Please design the roller that keeps a rail-hung feed wagon centred on its beam. It turns about an upright axis and runs along the edge of the beam's lower flange.

Measured from the beam's centre line and underside: the flange edge is 32 out and 6.3 thick. The roller's axis is nominally 47.3 out, and can be set 1 mm inward or 2.5 mm outward to suit the beam as rolled. The roller turns on a plated steel sleeve, 14 mm outside and 16 mm long, which hangs from a lug whose underside is 11.3 up. A 20 mm flange closes the sleeve's lower end. The trolley's side plate ends 20 mm from the axis.

The wagon runs at 0.31 m/s. A leaning cow can press one roller with 500 N for a moment. There is dust, damp and ammonia, and nobody will grease it. Quantity: 1,600 a year.

With no grease and plenty of dust, I let a plastic roller slide on its steel sleeve and do without a ball bearing. PA6 runs quietly on the beam and doesn't rust. The worst pressure on the sleeve is 500 / (14 × 15.6) = 2.3 MPa, and only for a moment.

The diameter follows from the axis: 47.3 − 32 leaves 15.3 mm, so a 30 mm roller has 0.3 mm of play at the flange. The bore of 14.25 mm leaves 0.25 mm on the sleeve, and the height of 15.6 mm leaves 0.4 mm between lug and flange, so it stays free when dirty. These are dry sizes: in a damp barn PA6 swells by about 1.5%. The height then grows by 0.23 mm and the radius by 0.22 mm, which leaves 0.17 mm between lug and flange and 0.08 mm at the beam. The bore widens too, so the roller still turns; if it presses on the beam, its axis is set further out.

At that height it stands about 4.7 mm above and below the beam's flange, and can't slip off its edge. Both rims have a 1 mm bevel. It is turned from rod in one simple shape, the same either way up, so it can't be fitted wrongly.

CAD program (build123d, mm):

```python
"""Guide roller, about its own axis. z = 0 is its lower face, which rests on the sleeve's flange, 4.7 below the beam's underside."""

from functools import cache
from build123d import *

ROLLER_D = 30
ROLLER_BORE = 14.25
ROLLER_HEIGHT = 15.6


def outline(points):
    return Face(Wire.make_polygon([Vector(p) for p in points]))


def turned(profile):
    """Revolves (diameter, z) points about Z."""
    revolve(Plane.XZ * outline([(d / 2, z) for d, z in profile]), Axis.Z)


@cache
def make_guide_roller():
    with BuildPart() as roller:
        turned([(ROLLER_BORE, 0), (ROLLER_D - 2, 0), (ROLLER_D, 1), (ROLLER_D, ROLLER_HEIGHT - 1), (ROLLER_D - 2, ROLLER_HEIGHT), (ROLLER_BORE, ROLLER_HEIGHT)])
    return roller.part


result = make_guide_roller()
```
